Two of these plates, 90 mm apart inside, form the arm that presses a 250 mm wheel on a steel coil with up to 850 N; we need 240 a year, for indoor use. With the pivot as origin, x toward the wheel and the coil on the +y side, each plate passes a 70 mm shaft whose 20 mm key, on the +x side, stands 39.5 from the axis, and bolts to a hub flange with six M10 on a 132 circle, the first on x. M12 bolts join it to spacers at (228, -85) and (580, -101) and to the wheel's axle at (850, 0); clamps on the turning coil pass as close as 21.5 from the plate's inner face, and the bolt heads are 7.5 high.

Room beside the plate sets its thickness. Of the 21.5 mm, bolt heads take 7.5, and a 10 mm plate leaves 4 mm to the passing clamps.

Strength is no issue. At x = 400, each plate is about 148 mm deep and carries 425 N × 0.45 m = 191 N m, or some 5 MPa. The depth and the 10 mm are there for stiffness.

S355 is laser-cut with all its holes in one go and painted. The outline is four arcs: radius 95 round the hub flange, 42 round the axle, and a back that bows to y = -176 to take in the spacers. The belly is drawn in to y = -32, away from the coil. At the tip, 83 mm remain between plate and coil.

The centre hole is 71 mm with a 21 mm slot, so shaft and key pass freely and the hub alone takes the torque.

CAD program (CadQuery, mm):

```python
"""Arm plate."""

from math import cos, radians, sin
import cadquery as cq

ARM_SHAFT_D = 70
ARM_L = 850
ARM_T = 10
ARM_ROOT_R, ARM_TIP_R, ARM_BACK, ARM_BELLY = 95, 42, -176, -32
ARM_SPACERS = [(228, -85), (580, -101)]
ARM_CIRCLE = 132
KEY_WIDTH, KEY_DEPTH = 20, 4.9


def polar(r, angle, x=0):
    return x + r * cos(radians(angle)), r * sin(radians(angle))


def circle_of(d, count, start=0):
    return [polar(d / 2, start + 360 * k / count) for k in range(count)]


ARM_HUB_HOLES = circle_of(ARM_CIRCLE, 6)

back_root, belly_root = polar(ARM_ROOT_R, -114), polar(ARM_ROOT_R, 62)
back_tip, belly_tip = (polar(ARM_TIP_R, a, ARM_L) for a in (-58, 112))

plate = (
    cq.Workplane("XY")
    .moveTo(*back_root)
    .threePointArc((400, ARM_BACK), back_tip)
    .threePointArc((ARM_L + ARM_TIP_R, 0), belly_tip)
    .threePointArc((470, ARM_BELLY), belly_root)
    .threePointArc((-ARM_ROOT_R, 0), back_root)
    .close()
    .pushPoints([(0, 0)])
    .circle((ARM_SHAFT_D + 1) / 2)
    .pushPoints(ARM_HUB_HOLES)
    .circle(11 / 2)
    .pushPoints([*ARM_SPACERS, (ARM_L, 0)])
    .circle(13 / 2)
    .extrude(ARM_T / 2, both=True)
)

play = 1  # lets the key pass
keyway = cq.Workplane("XY").box(
    ARM_SHAFT_D / 2 + KEY_DEPTH, KEY_WIDTH + play, 2 * ARM_T, centered=(False, True, True)
)

result = plate.cut(keyway)
```
